Along the side of a gantry's runway, a hardened guide rail needs a straight seat on a welded steel tube with 8 mm walls. Two of these pieces in line carry one rail of 3,990 mm, laid end to end from five equal lengths of 798 mm. The rail has a heel behind it, 20 mm high. The heel's back must lie 10 mm off the tube's wall, and its underside needs a shoulder to rest on.

M8 screws hold the rail, 99.75 mm apart and 10 mm above the heel's underside. A track roller also runs on that underside; its end face passes 5.5 mm from the heel's back. In a crash one guide roller presses the rail down with 12 kN. Our mill reaches 2 m in one setting. 200 a year.

A rolled tube is neither flat nor straight enough for a hardened rail, and welding moves it further. So this strip is S235 bar, sawn and welded on first. The welded beam is then stress-relieved. Its seat and ledge are milled after that, when nothing moves any more. At 1,960 mm it fits one setting of the mill.

The finished seat is 10 mm thick. Together with the 8 mm wall it gives each M8 screw 18 mm of thread. Twenty holes keep the rail's pitch of 99.75 mm.

The ledge under the heel stands out only 3 mm, which leaves 2.5 mm to the passing roller. If 12 kN spreads over 100 mm of rail, the ledge sees 40 MPa. It is 8 mm high. The whole strip is 30 mm high, so the seat runs 2 mm past the heel's upper edge.

The part in FreeCAD (millimetres):

```python
"""Runway strip. y points up, from 5 mm below the heel's underside; z points away from the tube, from 22 mm in front of the heel's back."""

import math
import FreeCAD as App
import Part
from FreeCAD import Vector

MODULE = 2
TOOTH = math.pi * MODULE
RAIL_HOLE_Y = 15
RAIL_TEETH = 127
RAIL_STEP = RAIL_TEETH * TOOTH
RAIL_PITCH = RAIL_STEP / 8
HEEL_T = 22
HEEL_LOW = 5
STRIP_L = 1960
STRIP_HOLES = [RAIL_PITCH * (k - 9.5) for k in range(20)]
RUNWAY_STRIP_T, RUNWAY_STRIP_H, LEDGE_T, LEDGE_H = 10, 30, 3, 8


def strip(thickness, height, shoulder, seat=(0, 0)):
    """A bar behind a rail. seat is the y and z of the corner that the rail lies in; shoulder is how high and how far the metal under it stands."""
    y, z = seat
    corner = Vector(-STRIP_L / 2, y - shoulder[0], z - thickness)
    bar = Part.makeBox(STRIP_L, height, thickness, corner)
    ledge = Part.makeBox(STRIP_L, shoulder[0], thickness + shoulder[1], corner)
    bar = bar.fuse(ledge).removeSplitter()
    holes = [Part.makeCylinder(8 / 2, thickness, Vector(x, RAIL_HOLE_Y, z - thickness)) for x in STRIP_HOLES]
    return bar.cut(holes)


def make_runway_strip():
    return strip(RUNWAY_STRIP_T, RUNWAY_STRIP_H, (LEDGE_H, LEDGE_T), (HEEL_LOW, -HEEL_T))


result = make_runway_strip()
Part.show(result)
```
